Background: a robotic mower has four exposed 200 mm wheels that should look like a car's. Design the rim. Positions run outward from the middle of the tyre, in mm.
- Tyre: solid rubber, bore 171.6, 56 wide, stretched on from the inner side. It has twelve keyways 5 wide and 2 deep, from its inner edge to a 12 wide cross-slot at +8.
- Steel drive insert: six-lobed, Ø18 from −12 to +3, with a Ø15 neck to +8. A 17 mm washer clamps it at +8.
- Hub cap: Ø32, seated at +23, with two opposite legs 6.6 wide, 12.9 to 14.4 from the axis, whose barbs reach out to 15.2 and hook behind a face at +5.
- Bearing housing: its nose ends at −14, Ø28, is still only Ø28.6 at −21, and widens from there to Ø35.2 at −25.5. Grass must be kept from the seal there.
- Load: 5 N m, 210 N radially and 130 N sideways at the tread. Outdoors, 80,000 a year.

PP-GF30 is stiff, cheap and unharmed by water, and one mould makes all four wheels. The rim is moulded over the steel insert, whose lobes carry the 5 N m into the plastic.

Six tapered spokes join a hub of about 60 mm to a 3 mm barrel. They are hollow from behind, with 2.5 mm walls, so the outside looks solid while the sections stay thin enough to cool evenly. A solid ring round the hub cap would not: 5 mm thick and 6 mm wide, twice the walls, it might sink on the visible face. So it has a groove from behind, 18.5 to 20.5 mm from the axis and up to +24.5, which leaves 2.5 mm in front of it and 2 to 3 mm beside it. Six small ribs tie the insert's sleeve to the collar round it.

Twelve hammer-headed keys on the barrel fill the tyre's keyways. Their stems stop it creeping round and their heads stop it sliding off sideways. The mould parts at +8, through those heads. Between the spokes the barrel's bore widens outward from 83 mm radius at +8. In the spokes' hollows, which the inner half forms, the same taper would reach 83.15 at +21.5 and undercut the core by 0.15 mm. There it narrows instead, to 82.8 at +21.5.

A collar reaches inward to −22, overlapping the bearing housing's nose by 8 mm with a gap of over 1 mm. It forms a labyrinth ahead of the lip seal. Two slots in a 3 mm web let the hub cap's legs hook behind it.

The model, in build123d:

```python
"""Rim."""

import math
from build123d import *

WALL = 3
THIN = 2.5
RIM_R, RIM_BORE_R, RIM_HALF, RIM_PARTING, BEAD = 86, 83, 27, 8, 1.8
SPOKES = 6
SPOKE_FACE = 24
TYRE_KEYS = 12
CAP_D = 32
CAP_SEAT = 23
CAP_LEG_R = 15
HEX_LENGTH = 20
INSERT_D = 18
INSERT_NECK = 15
INSERT_NECK_L = 5


def polar(r, count, start=0):
    return [(r * math.cos(a), r * math.sin(a)) for a in (math.radians(start + 360 * k / count) for k in range(count))]


def rounded(w, l, r, x=0, y=0):
    with BuildSketch() as sketch:
        with Locations((x, y)):
            RectangleRounded(w, l, r) if r else Rectangle(w, l)
    return sketch.sketch


def circles(spots, d):
    with BuildSketch() as sketch:
        with Locations(*spots):
            Circle(d / 2)
    return sketch.sketch


def outline(corners):
    """A polygon of (u, v) or (u, v, radius)."""
    with BuildSketch() as sketch:
        make_face(Wire.make_polygon([c[:2] for c in corners]).edges())
        for c in corners:
            if c[2:] and c[2]:
                fillet(sketch.vertices().sort_by_distance(c[:2])[0], c[2])
    face = sketch.face()
    return face if face.normal_at().Z > 0 else -face


def prism(sketch, z0, z1, draft=0, plane=Plane.XY):
    """The sketch stands at z0 and runs to z1, narrowing by the draft."""
    solids = []
    for face in sketch.faces():
        face = face if face.normal_at().Z > 0 else -face
        solid = Solid.extrude_taper(face, (0, 0, abs(z1 - z0)), draft) if draft else Solid.extrude(face, (0, 0, abs(z1 - z0)))
        solids.append((solid if z1 > z0 else solid.mirror(Plane.XY)).moved(plane.location * Pos(0, 0, z0)))
    return solids[0] if len(solids) == 1 else Compound(solids)


def pad(sketch, z0, z1, draft=0, plane=Plane.XY, edge=0, mode=Mode.ADD):
    """Extrudes with draft; edge rounds the far end."""
    solid = prism(sketch, z0, z1, draft, plane)
    if edge:
        ends = [s.faces().sort_by(Axis(plane.origin, plane.z_dir))[-1 if z1 > z0 else 0] for s in solid.solids()]
        solid = Compound([s.fillet(edge, end.edges()) for s, end in zip(solid.solids(), ends)])
    add(solid.solids(), mode=mode)


def pocket(sketch, z0, z1, draft=0, plane=Plane.XY, edge=0):
    pad(sketch, z0, z1, draft, plane, edge, Mode.SUBTRACT)


def spun(profile):
    """A profile of (r, z) or (r, z, radius) revolved about Z."""
    return Solid.revolve(Plane.XZ * outline(profile), 360, Axis.Z)


def rib(a, b, z0, z1, t=2):
    """A drafted rib from a to b, rooted at z0."""
    way = Vector(*b) - Vector(*a)
    pad(rounded(way.length, t, 0), z0, z1, 0.5, Plane((Vector(*a) + Vector(*b)) / 2, x_dir=way, z_dir=(0, 0, 1)))


def tyre_keys(start, taper):
    """Hammer-headed ribs from the barrel's inner edge to the mould's parting, which keep the tyre from creeping and from sliding off."""
    ends = [rounded(2 * BEAD - less, 5 - less, 0, RIM_R).wire().moved(Pos(0, 0, z)) for z, less in ((start, taper), (RIM_PARTING, 0))]
    head = outline([(RIM_R + r, RIM_PARTING + z) for r, z in ((-BEAD, -1.8), (BEAD, -0.8), (BEAD, 0.8), (-BEAD, 1.8))])
    key = Solid.make_loft(ends, True).fuse(prism(head, -6, 6, plane=Plane.XZ))
    return [key.rotate(Axis.Z, 360 * k / TYRE_KEYS) for k in range(TYRE_KEYS)]


def insert_outline():
    return outline([(x * (1 if k % 4 < 2 else 0.86), y * (1 if k % 4 < 2 else 0.86), 0.5) for k, (x, y) in enumerate(polar(INSERT_D / 2, 24, -7.5))])


low, seat_z = RIM_PARTING, RIM_PARTING - HEX_LENGTH

def spoke(less):
    sections = [Wire.make_polygon([(r, -base + less, low), (r, base - less, low), (r, face - less * 0.8, z - less), (r, -face + less * 0.8, z - less)])
                for r, base, face, z in ((26, 9.5, 6, SPOKE_FACE - 1.5), (RIM_BORE_R + 1.5, 6.5, 4, SPOKE_FACE))]
    return Solid.make_loft(sections, True)

with BuildPart() as rim:
    with PolarLocations(0, SPOKES):
        add(spoke(0))
    pocket(circles([(0, 0)], 57), low, RIM_HALF, 6)
    add(spun([(31, low), (29.5, 24.5, 3), (23.5, 24.5), (22.5, RIM_HALF, 1), (CAP_D / 2 + 0.4, RIM_HALF, 0.5), (CAP_D / 2 + 0.2, CAP_SEAT), (CAP_LEG_R + 0.2, CAP_SEAT),
              (CAP_LEG_R, low), (6.5, low), (6.5, seat_z), (11.3, seat_z), (11.6, low - WALL), (16, low - WALL), (16.3, -22), (18, -22),  # labyrinth collar
              (18.5, 24.5), (20.4, 24.5), (20.5, 22), (26.8, 22, 1), (28.2, low)]))  # with a groove behind the ring round the cap
    core = spun([(0, low), (RIM_BORE_R, low), (RIM_BORE_R - 0.3, RIM_HALF), (0, RIM_HALF)])  # narrows outward, so that the inner mould half draws from the hollows
    with PolarLocations(0, SPOKES):
        add((spoke(THIN) & core).solid(), mode=Mode.SUBTRACT)
    add(spun([(RIM_BORE_R, low), (RIM_BORE_R + 0.2, RIM_HALF - 0.7), (RIM_BORE_R + 0.9, RIM_HALF), (RIM_R - 0.5, RIM_HALF), (RIM_R, RIM_HALF - 0.5), (RIM_R + 0.25, low),
              (RIM_R - 0.1, -RIM_HALF), (RIM_BORE_R + 0.5, -RIM_HALF)]))
    add(tyre_keys(-RIM_HALF, 0.75))
    for a, b in zip(polar(11, SPOKES, 30), polar(17, SPOKES, 30)):
        rib(a, b, low - 2, seat_z + 1)
    pocket(Sketch([rounded(3.2, 8, 0, side * (CAP_LEG_R - 2.1)).face() for side in (1, -1)]), low, low - WALL)  # the cap's hooks catch here
    pocket(insert_outline(), seat_z, low - INSERT_NECK_L)
    pocket(circles([(0, 0)], INSERT_NECK), low - INSERT_NECK_L, low)

result = rim.part
```
